A fire robot's water cannon bolts down onto this flange, which ends the robot's supply pipe and passes the jet's recoil into two legs.

Take the flange's upper face and its axis as datum.

- Above: a DN80 PN16 flange to EN 1092-1, 20 thick, on a 2 mm gasket; eight stainless M16x40 bolts on a 160 circle, straddling the fore-and-aft line. On that line, on the same circle, are two holes for 8 mm dowels.
- Below: a stainless pipe of 88.9 outside diameter comes up on the axis and is welded in. Two upright stainless plates, 130 wide and 8 thick, are welded underneath, their inner faces 50 to the left and right of the axis.
- The robot's cover closes in the space below, so no spanner gets there.

Loads: 12 bar inside; 3.7 kN of recoil, either sideways at 114 above the face or, with the jet pointing up, downward at 150 in front of the axis. Always wet. 60 a year.

The cannon must come off without anyone reaching underneath, so this flange carries the threads. Its eight holes are tapped M16. A 40 mm bolt passes 22 mm of flange and gasket and finds 18 mm of thread in a 20 mm plate, the standard's thickness.

The plate is 304, like the pipe and legs it is welded to. Stainless bolts can seize in its threads and hold the cannon fast, so they go in wet with medium-strength thread locker. It lubricates them as they turn, keeps vibration from loosening them and still yields to a spanner. It is laser-cut to 200 mm outside with an 89.3 bore, which slips over the pipe for welding; then it is tapped and reamed.

Recoil gives 3.7 × 114 = 420 N m at the joint. That adds 4 × 420 / (8 × 0.16) = 1.3 kN to the worst bolt, and the pressure about 0.9 kN: little for an M16. A jet pointing up gives 555 N m, or 1.7 kN, but its downward push takes 0.5 kN off each bolt.

Two reamed 8 mm holes take dowels, which bring a cannon back to the same heading. They lie midway between bolts, with 19 mm of metal to each. The bolt holes clear both legs.

CAD program (CadQuery, mm):

```python
"""Pipe flange. z = 0 is its underside, so its upper face lies at z = 20; x runs fore and aft."""

import cadquery as cq

PIPE_D = 88.9
FLANGE_D = 200
FLANGE_T = 20
FLANGE_PCD = 160
DOWEL_D = 8

bore = PIPE_D + 0.4
thickness = FLANGE_T
bolt_hole = 16
dowel_hole = DOWEL_D

bolts = (
    cq.Workplane("XY")
    .polarArray(FLANGE_PCD / 2, 22.5, 360, 8)
    .circle(bolt_hole / 2)
    .extrude(thickness)
)
dowels = (
    cq.Workplane("XY")
    .polarArray(FLANGE_PCD / 2, 0, 360, 2)
    .circle(dowel_hole / 2)
    .extrude(thickness)
)

result = (
    cq.Workplane("XY")
    .circle(FLANGE_D / 2)
    .circle(bore / 2)
    .extrude(thickness)
    .cut(bolts)
    .cut(dowels)
)
```
